A trumpet player moves one slide with a finger ring on a rod. This piece fixes the rod to the slide and lets the player reset its reach.

- It sits on a tube 13.5 mm outside, with 27 mm of clear straight length.
- The rod is 4 mm square and runs parallel to the tube, its axis 9.7 mm over the tube's axis, with two faces level.
- The rod must slide when it is freed, and must not turn.
- A hand-turned screw with a 3 x 0.5 mm thread comes down from above and presses on the rod.
- The finger pulls with up to 40 N along the rod, 13.5 mm over the rod's axis.
- It is soldered on and gold plated; 400 a year.

The finger's pull tries both to slip the rod and to tip it. Against tipping, the block is 12 mm long with a 4.1 mm square hole, which also keeps the rod from turning. Against slipping, the screw presses the rod on the hole's floor. A finger torque of 0.1 N·m gives about 100 / (0.2 x 3) = 167 N, and friction of 0.15 on two faces then holds 50 N.

The block is 8 mm wide and 10 mm high, in free-cutting brass. It is set 0.5 mm high on the rod's axis, so there is 3.45 mm of metal over the hole for the thread. The sides are 1.95 mm thick.

The underside is cut to the tube's 13.5 mm curve, which gives a long soldered seat. The thinnest metal between hole and tube is 0.9 mm. The long corners are rounded at 1 mm, for the hand.

The model, in CadQuery:

```python
"""Ring holder. x runs along the rod, and the origin is on the rod's axis, 9.7 mm over the tube's."""

import cadquery as cq

TUBE_D = 13.5
BAR_CORNER = 1
ROD_W = 4
ROD_RISE = 9.7
HOLDER_L = 12
HOLDER_W = 8
HOLDER_H = 10
HOLDER_RISE = 0.5
SCREW_THREAD = 3


def bar(d, through, way):
    """A neighbouring tube, to cope a piece to."""
    plane = cq.Plane(origin=through, normal=way)
    return cq.Workplane(plane).circle(d / 2).extrude(40, both=True)


HOLDER_HOLE = ROD_W + 0.1


def make_rod_block(length, hole):
    return (
        cq.Workplane("XY")
        .box(length, HOLDER_W, HOLDER_H)
        .edges("|X")
        .fillet(BAR_CORNER)
        .translate((0, 0, HOLDER_RISE))
        .cut(cq.Workplane("XY").box(length, hole, hole))
        .cut(bar(TUBE_D, (0, 0, -ROD_RISE), (1, 0, 0)))
    )


screw_hole = cq.Workplane("XY").circle(SCREW_THREAD / 2).extrude(HOLDER_H)
holder = make_rod_block(HOLDER_L, HOLDER_HOLE).cut(screw_hole)

result = holder
```
